The flight computer of a spraying drone needs a closed housing in the nose, which also carries the sensors in front. Measure forward from the bulkhead's face, sideways from the centre plane, and up from the middle of the board.

- Bulkhead: closes the rear, with M4 screws from behind at ±115, heights -56 and +2. A 2.5 mm foam gasket lies between and should be squeezed to 1.6.
- Board: 150 x 66, on four gel dampers with M3 studs at (±70, ±28), whose bodies stand on a plane 68.2 forward, with the studs pointing forward.
- Sensor bracket: its rear face is 84.2 forward, on M4 screws at ±106, heights -26 and +44. It carries 0.9 kg of sensors and a cowl.
- Cables: 12 mm grommets in the front at (±44, +48), (0, -59) and (±49, -59), and in the top at ±108, 33.2 forward.

Rain, pesticide and radio noise must stay out. 2,000 a year.

The housing has to seal, screen the board and carry the sensors, so I want one metal box with no seams. At 2,000 a year a die-cast tub in A380 does that, with its bosses and front cable holes cast in. A folded sheet box would need sealed corners and loose brackets.

It is 242 wide, 135 high and 76.6 deep from rim to front, with 2.5 mm walls and 1° of draft toward the front. Pillars for the bulkhead's screws run the full depth along the side walls. At each screw a small stop stands 1.6 mm proud of the rim and meets the bulkhead, so the gasket is squeezed by 36% however hard the screws are pulled. Plain foam doesn't conduct, so over the top, from screw to screw, it would leave an open slot about 360 mm long. That is half a wave at about 420 MHz, and from there up the box would hardly screen. So I ask the gasket's designer for a closed-cell conductive silicone sponge, 2.5 mm thick, with a conductive adhesive toward the bulkhead. I ask the bulkhead's designer to chromate it where the gasket lies, with no paint or anodising there. The rim is chromated too: bare aluminium would corrode under the gasket in the wet. The screening at this joint is still to be tested.

Four bosses rise 6 mm from the front and hold the sensor bracket off it, which leaves room for the grommets. Threads right through the 8.5 mm of boss and front wall would let water creep into the box along the screws. So a second boss stands behind each, 7.5 mm high inside, and leaves 2.9 mm of metal beyond the end of the hole. Four short posts inside take the dampers. The inside corners have a radius of 1 mm or more, except at the feet of the stops, where the gasket lies. The pillars are flat-sided, because round ones would leave the die a knife edge of about 29° beside them at the rim. The lower two fill the corners of the box: the gap under them would be 8.5 mm high at the rim, too narrow for the box's inside corner radius of 6.5 mm and the 3 mm at the pillar's foot. The two top holes lie across the die's pull, so they are drilled. They run 2 mm into the rounded corners, where a grommet's flange doesn't lie flat, so these two grommets are bedded in neutral-cure silicone, which fills the gap and doesn't corrode the metal. The box is chromated all over, and then powder-coated with the rim, the stops and the threads masked.

The part in build123d (millimetres):

```python
"""Computer case, in the aircraft's coordinates: x is sideways from the centre plane, -y forward and z up.
The bulkhead's face is at y = -301.84, and the middle of the board at z = 588."""

from collections import namedtuple
from functools import cache
from math import acos, cos, radians, sin, tan
from build123d import *

DRAFT = 1.0
WALL = 2.5  # mouldings and die castings
CORNER_R = 1  # inside corners at the front wall
CUT = Mode.SUBTRACT
Y = Vector(0, 1, 0)
Z = Vector(0, 0, 1)
BOTH = (1, -1)
PITCH = {3: 0.5, 4: 0.7, 5: 0.8, 6: 1.0, 8: 1.25}  # ISO metric coarse
ARM_ANGLE, ARM_LENGTH, HINGE_OFFSET = 39, 840, 38
FRONT_MOTOR_Y = -812
ARM_COS, ARM_SIN = cos(radians(ARM_ANGLE)), sin(radians(ARM_ANGLE))
FRONT_Y = FRONT_MOTOR_Y + ARM_LENGTH * ARM_SIN + HINGE_OFFSET * ARM_COS
SLOT_FLOOR = 45
FOAM_GAP = 1.6  # for a conductive gasket, 2.5 when free, on chromated metal
STOP_D = 7.4
BULKHEAD_Y, BULKHEAD_T = FRONT_Y - SLOT_FLOOR, 3
CASE_HALF = 121
CASE_Z = (517, 652)
CASE_FRONT = -380
BRACKET_Y = -386
CASE_SCREWS = [(115 * s, z) for s in BOTH for z in (532, 590)]
BRACKET_SCREWS = [(106 * s, z) for s in BOTH for z in (562, 632)]
FLIGHT_Z = 588
FLIGHT_HOLES = [(70 * a, 28 * b) for a in BOTH for b in BOTH]
NOSE_PORTS = [(-44, 636), (44, 636), (-49, 529), (0, 529), (49, 529)]
AERIAL_PORT = (108, -335)


def spot(axis, a, b, h):
    """The point (a, b) of a sketch that lies square to axis, at h along it."""
    return {"z": Vector(a, b, h), "y": Vector(a, h, b), "x": Vector(h, a, b)}[axis]


def rect(a0, a1, b0, b1, r=0):
    return [(a0, b0, r), (a1, b0, r), (a1, b1, r), (a0, b1, r)]


def mirrored(half):
    """A whole outline from its right half."""
    return half + [(-p[0], *p[1:]) for p in reversed(half)]


def corners(points):
    """Each corner of an outline (a, b, radius), with the ways in and out."""
    flat = [Vector(*p[:2]) for p in points]
    for k, p in enumerate(flat):
        yield p, (p - flat[k - 1]).normalized(), (flat[(k + 1) % len(flat)] - p).normalized(), points[k][2] if len(points[k]) > 2 else 0


def inset(points, by):
    """The outline moved inward."""
    turn = 1 if sum(p[0] * q[1] - p[1] * q[0] for p, q in zip(points, points[1:] + points[:1])) > 0 else -1
    moved = []
    for p, a, b, r in corners(points):
        q = p + Z.cross(a + b) * (turn * by / (1 + a.dot(b)))
        moved.append((q.X, q.Y, r and max(r - by * (1 if a.cross(b).Z * turn > 0 else -1), 0.3)))
    return moved


def sketch(points, h=0, axis="z"):
    """The face inside an outline with rounded corners."""
    stops = []
    for p, a, b, r in corners(points):
        half = acos(max(-1, min(1, a.dot(b)))) / 2
        arc = [p - a * r * tan(half), p + (b - a).normalized() * r * (1 / cos(half) - 1), p + b * r * tan(half)] if r else [p]
        stops.append([spot(axis, q.X, q.Y, h) for q in arc])
    edges = []
    for here, there in zip(stops, stops[1:] + stops[:1]):
        if len(here) == 3:
            edges.append(Edge.make_three_point_arc(*here))
        if (there[0] - here[-1]).length > 1e-6:
            edges.append(Edge.make_line(here[-1], there[0]))
    return Face(Wire(edges))


def pad(points, start, end, axis="z", draft=0, mode=Mode.ADD, at=Location()):
    """An extrusion that narrows from start to end by its draft."""
    if draft:
        far = inset(points, abs(end - start) * tan(radians(draft)))
        return loft([at * sketch(points, start, axis), at * sketch(far, end, axis)], ruled=True, mode=mode)
    return extrude(at * sketch(points, start, axis), abs(end - start), dir=way(at, spot(axis, 0, 0, end - start)), mode=mode)


def boss(d, centres, start, end, axis="z", draft=0, mode=Mode.ADD):
    """Round bosses or holes that narrow from start to end."""
    length, made = abs(end - start), []
    for centre in centres if isinstance(centres, list) else [centres]:
        plane = Plane(spot(axis, *centre, start), z_dir=spot(axis, 0, 0, end - start))
        made.append(Solid.make_cone(d / 2, d / 2 - length * tan(radians(draft)), length, plane) if draft else Solid.make_cylinder(d / 2, length, plane))
    return add(made, mode=mode)


def point(place, *at):
    return (place * Pos(*at)).position


def way(place, along):
    return (point(place, along) - place.position).normalized()


Bore = namedtuple("Bore", "at along d depth tap pitch ream sink", defaults=(0, 0, False, 0))


def tapped(at, along, size, depth, pitch=None):
    """A thread of that depth in a hole that is drilled three pitches deeper."""
    pitch = pitch or PITCH[size]
    return Bore(at, along, size, depth + 3 * pitch, depth, pitch)


def drill(bores):
    tools = []
    for b in bores:
        plane = Plane(b.at, z_dir=b.along)
        tools.append(Solid.make_cylinder((b.d - b.pitch) / 2, b.depth, plane))
    add(tools, mode=CUT)
    if threads := [Solid.make_cylinder(b.d / 2, b.tap, Plane(b.at, z_dir=b.along)) for b in bores if b.tap]:
        add(threads, mode=CUT)
    if sinks := [Solid.make_cone(b.sink / 2, b.sink / 2 - 1, 1, Plane(b.at, z_dir=b.along)) for b in bores if b.sink]:
        add(sinks, mode=CUT)


BULKHEAD_FACE, FLIGHT_Y = BULKHEAD_Y - BULKHEAD_T, CASE_FRONT + 10
CASE_RIM, CASE_PLAN = BULKHEAD_FACE - FOAM_GAP, rect(-CASE_HALF, CASE_HALF, *CASE_Z, 9)
FLIGHT_POSTS = [(x, FLIGHT_Z + z) for x, z in FLIGHT_HOLES]
ROOM_HALF = CASE_HALF - WALL
CASE_ROOM = mirrored([(111, CASE_Z[0] + WALL, 3), (111, 536, 3), (ROOM_HALF, 536, 3), (ROOM_HALF, 586, 3), (111, 586, 3), (111, 594, 3),
                      (ROOM_HALF, 594, 3), (ROOM_HALF, CASE_Z[1] - WALL, 6.5)])  # leaves pillars round the bulkhead's screws
CASE_BORES = [
    *[tapped((x, BULKHEAD_FACE, z), -Y, 4, 10) for x, z in CASE_SCREWS],
    *[tapped((x, BRACKET_Y, z), Y, 4, 11) for x, z in BRACKET_SCREWS],
    *[tapped((x, FLIGHT_Y, z), -Y, 3, 6) for x, z in FLIGHT_POSTS],
    *[Bore((s * AERIAL_PORT[0], AERIAL_PORT[1], CASE_Z[1]), -Z, 12, 8) for s in BOTH],
]


@cache
def make_computer_case(cast=False):
    with BuildPart() as room:
        pad(CASE_ROOM, CASE_RIM, CASE_FRONT + WALL, "y", DRAFT)
        boss(7, FLIGHT_POSTS, CASE_FRONT + 1, FLIGHT_Y, "y", DRAFT, CUT)
        boss(8, BRACKET_SCREWS, CASE_FRONT + 1, FLIGHT_Y, "y", DRAFT, CUT)  # these close the bracket's threads off from the box
        fillet(room.edges().group_by(Axis.Y, tol_digits=2)[0], CORNER_R)
    with BuildPart() as case:
        pad(CASE_PLAN, CASE_RIM, CASE_FRONT, "y", DRAFT)
        boss(10, BRACKET_SCREWS, CASE_FRONT, BRACKET_Y, "y", 3)
        fillet(case.edges().filter_by(lambda edge: edge.is_closed).group_by(Axis.Y, tol_digits=2)[-1], CORNER_R)  # the bosses' feet
        add(room.part, mode=CUT)
        boss(STOP_D, CASE_SCREWS, CASE_RIM, BULKHEAD_FACE, "y", 3)  # these set the gasket's squeeze
        boss(2.8, BRACKET_SCREWS, BRACKET_Y, CASE_FRONT + WALL, "y", DRAFT, CUT)
        boss(12, NOSE_PORTS, CASE_FRONT, CASE_FRONT + WALL, "y", 3, CUT)
        if not cast:
            drill(CASE_BORES)
    return case.part


result = make_computer_case()
```
